The guard surrounds a mower's spinning blades, lets grass in and keeps shoes out. It also carries the lever that sets the cutting height.

- Datum: the blade's axis and the underside of the motor cup, to which the guard is fixed.
- Cup: a 50 mm spigot, and three 3.5 mm screws on a 71 mm circle, at 60, 180 and 300 degrees from the lever.
- Blades: radius 140 mm, edges 22 mm below the datum, screw heads down to 25 mm.
- The tub's floor comes within 4 mm above the datum at the highest setting.
- A fixed notched wall stands between radii of 150.4 and 153.6 mm. Near the lever it ends 19 mm below the datum. At the highest setting its mount comes within 0.5 mm above the datum, from a radius of 109 mm outward, and two screw heads under it, from 119 mm outward, reach 2.4 mm below the datum.
- A locking plunger, M8 × 0.75 with 9 mm of thread, points inward through that wall. Its thread starts at a radius of 155.5 mm, 13 mm below the datum.
- A shoe may push one point of the rim with 100 N.
- Wet grass; 20,000 a year.

What must be open to grass and closed to shoes becomes a comb. The guard is a shallow dish of PP-GF30, 295 mm across. Its rim is 3.5 mm thick, clears the blades by about 4 mm and reaches 4 mm below their edges.

The rim has 57 gaps, 8 mm wide at the foot. They narrow upward so that the core draws out. Behind the lever the rim stays closed.

A gusset backs each tooth down to 7.6 mm above its foot. A push of 100 N then gives 100 × 7.6 / 16.8 = 45 MPa, which this material bears.

The lever passes below the notched wall and turns up outside it, where a boss 13 mm across holds the plunger. A slide forms the boss, and the fine thread is tapped afterwards. Twelve ribs stiffen the top. They are only 2.8 mm high, which leaves 1.2 mm under the floor at the highest setting. A central hole locates the guard on the spigot.

CAD program (FreeCAD, mm):

```python
"""Blade guard. z points up, and the datum, the motor cup's underside, lies at z = 68."""

import math
import FreeCAD as App
import Part
from FreeCAD import Vector

PLATE_Z = 6  # the surface on which the mower stands
CUT_HEIGHT = 40
TIP_Z = PLATE_Z + CUT_HEIGHT
TIP_SIZE = (50, 22, 1.2)
TIP_SHOULDER = (8, TIP_SIZE[2] + 0.4)
ROTOR_Z = TIP_Z + TIP_SHOULDER[1]
GUARD_Z, GUARD_R, GUARD_RIM, GUARD_PILOT, GUARD_PCD, GUARD_GATE = 65, 147.5, 3.5, 50, 71, (52, 15)
COMB_Z, GUARD_TEETH, COMB_GAP = TIP_Z - 4, 60, 8
CUP_Z = GUARD_Z + 3
CUP_R = 44
LEVER_W = 20
LEVER_R = 155.5
LOCK_Z = 55
LOCK_THREAD_L = 9
CLEAR = 3.9
SHUT_OFF = 3.2  # lean of the edges at which a mould's halves shut on each other


def tan(degrees):
    return math.tan(math.radians(degrees))


def polar(radius, degrees):
    return radius * math.cos(math.radians(degrees)), radius * math.sin(math.radians(degrees))


def both(half):
    """The right half of an outline, followed by its mirror image."""
    return [*half, *((-c[0], *c[1:]) for c in reversed(half) if c[0])]


def outline(corners, inset=0.0, z=0.0):
    """A closed wire through corners (x, y, radius), moved inward by inset."""
    points = [Vector(c[0], c[1], z) for c in corners]
    sense = math.copysign(1, sum(a.x * b.y - a.y * b.x for a, b in zip(points, points[1:] + points[:1])))
    bends = []
    for k, corner in enumerate(corners):
        u = (points[k] - points[k - 1]).normalize()
        v = (points[(k + 1) % len(points)] - points[k]).normalize()
        turn = math.atan2(u.cross(v).z, u.dot(v))
        lead = math.tan(abs(turn) / 2)
        radius = corner[2] if len(corner) > 2 else 0
        apex = points[k] + Vector(-u.y - v.y, u.x + v.x, 0) * (sense * inset / (1 + u.dot(v)))
        radius = radius and max(radius - inset * sense * math.copysign(1, turn), 0.5)
        crown = apex + (v - u).normalize() * (radius * (math.hypot(1, lead) - 1)) if radius else None
        bends.append((apex - u * (radius * lead), crown, apex + v * (radius * lead)))
    edges = []
    for (start, crown, end), following in zip(bends, bends[1:] + bends[:1]):
        if crown is not None:
            edges.append(Part.Arc(start, crown, end).toShape())
        edges.append(Part.LineSegment(end, following[0]).toShape())
    return Part.Wire(edges)


def prism(corners, *levels):
    """A body through an outline at several levels, each (z, inset)."""
    if len(levels) == 2 and levels[0][1] == levels[1][1]:
        return Part.Face(outline(corners, levels[0][1], levels[0][0])).extrude(Vector(0, 0, levels[1][0] - levels[0][0]))
    return Part.makeLoft([outline(corners, inset, z) for z, inset in levels], True, True)


def drafted(corners, root, tip, draft=1.0, inset=0.0):
    """An outline that narrows from the height root to the height tip."""
    return prism(corners, (root, inset), (tip, inset + abs(tip - root) * tan(draft)))


def upright_xz(shape):
    return shape.rotated(Vector(0, 0, 0), Vector(1, 0, 0), 90)


def upright_yz(shape):
    return shape.rotated(Vector(0, 0, 0), Vector(1, 1, 1), 120)


def turned(corners):
    """A half section (radius, z, corner radius), revolved about z."""
    return upright_xz(Part.Face(outline(corners))).revolve(Vector(0, 0, 0), Vector(0, 0, 1), 360)


def rod(diameter, z0, z1, at=(0, 0)):
    return Part.makeCylinder(diameter / 2, abs(z1 - z0), Vector(at[0], at[1], min(z0, z1)))


def boss(diameter, root, tip, at=(0, 0), draft=0.7):
    """A drafted boss or core pin, with that diameter at its tip."""
    height = abs(tip - root)
    return Part.makeCone(diameter / 2 + height * tan(draft), diameter / 2, height, Vector(at[0], at[1], root), Vector(0, 0, tip - root))


def rib(start, end, root, tip, thickness=1.6):
    """A drafted rib from start to end, with that thickness at its tip."""
    start, end = Vector(*start, 0), Vector(*end, 0)
    run = end - start
    side = Vector(-run.y, run.x, 0).normalize() * (thickness / 2)
    corners = [(p.x, p.y) for p in (start - side, end - side, end + side, start + side)]
    return prism(corners, (root, -abs(tip - root) * tan(0.55)), (tip, 0))


def around(shape, count, start=0.0):
    return [shape.rotated(Vector(0, 0, 0), Vector(0, 0, 1), start + 360 * k / count) for k in range(count)]


def circle_of(diameter, count, start=0.0):
    return [polar(diameter / 2, start + 360 * k / count) for k in range(count)]


def hook_plan(inside, outside, width):
    return [(inside, -width / 2), (outside, -width / 2), (outside, width / 2), (inside, width / 2)]


def guard_screws(turn=0):
    return circle_of(GUARD_PCD, 3, turn + 60)


def guard_body(depth):
    rim = depth * GUARD_RIM / 3
    return turned([(0, 36 - depth), (GUARD_R + 0.15 - rim, 36 - depth), (GUARD_R - 0.35 - rim, GUARD_Z - 4 - depth, 5 - depth), (95, CUP_Z - depth, 20), (0, CUP_Z - depth)])


def comb_gaps():
    """The rim is closed behind the lever."""
    return around(drafted(hook_plan(GUARD_R - 8.4, GUARD_R + 4, COMB_GAP), COMB_Z - 1, GUARD_Z - 8, SHUT_OFF), GUARD_TEETH)[2:-1]


LOCK = App.Placement(Vector(LEVER_R, 0, LOCK_Z), App.Rotation(Vector(0, 1, 0), 90))  # on the guard; z points outward


def make_blade_guard(thread=8):
    """Its lever lies along its own x."""
    half, inside = LEVER_W / 2, GUARD_R - GUARD_RIM
    guard = guard_body(0)
    guard = guard.fuse(around(rib((CUP_R + 3, 0), (88, 0), CUP_Z - 1, CUP_Z + 2.8, 1.8), 12, GUARD_GATE[1]) + [boss(3.6, CUP_Z - 1, CUP_Z + 2.8, polar(*GUARD_GATE))])
    guard = guard.cut([guard_body(3), rod(2 * GUARD_R + 10, 30, COMB_Z)])
    # Above the blades a gusset backs each tooth, which then bears a shoe's 100 N
    gusset = [(inside + 1, ROTOR_Z + 2), (inside - 1.5, ROTOR_Z + 2), (inside - 8, GUARD_Z - 4.5), (inside - 3, GUARD_Z - 5), (inside + 1, GUARD_Z - 9)]
    gusset = upright_xz(prism(gusset, (-2, 0), (2, 0))).common(rib((inside - 10, 0), (inside + 2, 0), GUARD_Z, ROTOR_Z + 2, 2))
    guard = guard.fuse(around(gusset, GUARD_TEETH, 180 / GUARD_TEETH))
    guard = guard.cut(comb_gaps())
    # The lever passes under the notched wall, and carries the locking plunger outside it
    upright = upright_yz(prism(both([(half, COMB_Z), (half - 2, LOCK_Z + 7.5, 7)]), (0, 0), (200, 0)))
    upright = upright.common(drafted(hook_plan(LEVER_R - 0.25, LEVER_R + 3.5, 40), COMB_Z, LOCK_Z + 8, 0.6))
    guard = guard.fuse([drafted(hook_plan(inside + 1, LEVER_R + 1, LEVER_W + 0.4), COMB_Z, COMB_Z + 3.5), upright, boss(13, 2, LOCK_THREAD_L).transformed(LOCK.toMatrix())])
    guard = guard.cut([rod(thread, -1, LOCK_THREAD_L).transformed(LOCK.toMatrix()), rod(GUARD_PILOT + 0.3, GUARD_Z, CUP_Z), *(rod(CLEAR, GUARD_Z, CUP_Z, p) for p in guard_screws())])
    return guard.removeSplitter()


result = make_blade_guard()
Part.show(result)
```
